Design the leg on which a gear case stands in its welded frame; each machine has four, so 240 a year.

Heights are from the floor, x and y from the plate axis. The legs stand at x = -180 and 230, y = ±320, on two hollow beams 80 mm wide with 4 mm walls. The beams' tops are at z = 105 and their centre lines at x = -189 and 239. The case's feet rest at z = 341. Each is held by an M16 screw from above that reaches 27 mm below the foot.

The case carries spindle, plates and drives, about 1.8 t by estimate, so 4.4 kN a leg. All four feet must bear evenly, or the case is strained and its gears go out of line. Welding the frame will pull it by more than that allows.

A reducer is drawn out forward between the front legs and takes up x = -143 to 180.

Four legs have to offer one true level in a frame that welding has distorted. So each is sawn a little long from round S235 bar and welded to its beam. The four are then faced together to 236 mm and tapped in the finished frame.

Solid bar gives the M16 screw its thread directly: 32 mm deep for the 27 mm that the screw reaches.

Strength does not set the diameter, as 4,410 N on 3,850 mm² is 1.1 MPa. The beam below does. Its inner upright wall begins 27 mm from the leg's centre, so a leg under 54 mm would press only on the 4 mm top wall. At 70 mm the leg stands over that upright wall. Above 74 mm the left front leg would foul the reducer on its way out.

The model, in CadQuery:

```python
"""Case leg, about its own axis; z = 0 is the beam's top, 105 mm above the floor."""

import cadquery as cq

TUBE = 50
BASE_Z = 55
BEARER_TOP = BASE_Z + TUBE
LEG_D = 70
CASE_Z = 341
THREAD = 16
PITCH = 2


def tap(m, z0, z1, pitch):
    """Blind tapped hole from the face z0 down to z1; the core drill runs on by three pitches."""
    core = m - pitch
    end = z1 - 3 * pitch
    tip = end - 0.3 * core
    return (
        cq.Workplane("XZ")
        .polyline([(0, z0), (m / 2, z0), (m / 2, z1), (core / 2, z1), (core / 2, end), (0, tip)])
        .close()
        .revolve(360, (0, 0), (0, 1))
    )


height = CASE_Z - BEARER_TOP
result = (
    cq.Workplane("XY")
    .circle(LEG_D / 2)
    .extrude(height)
    .cut(tap(THREAD, height, height - 32, PITCH))
)
```
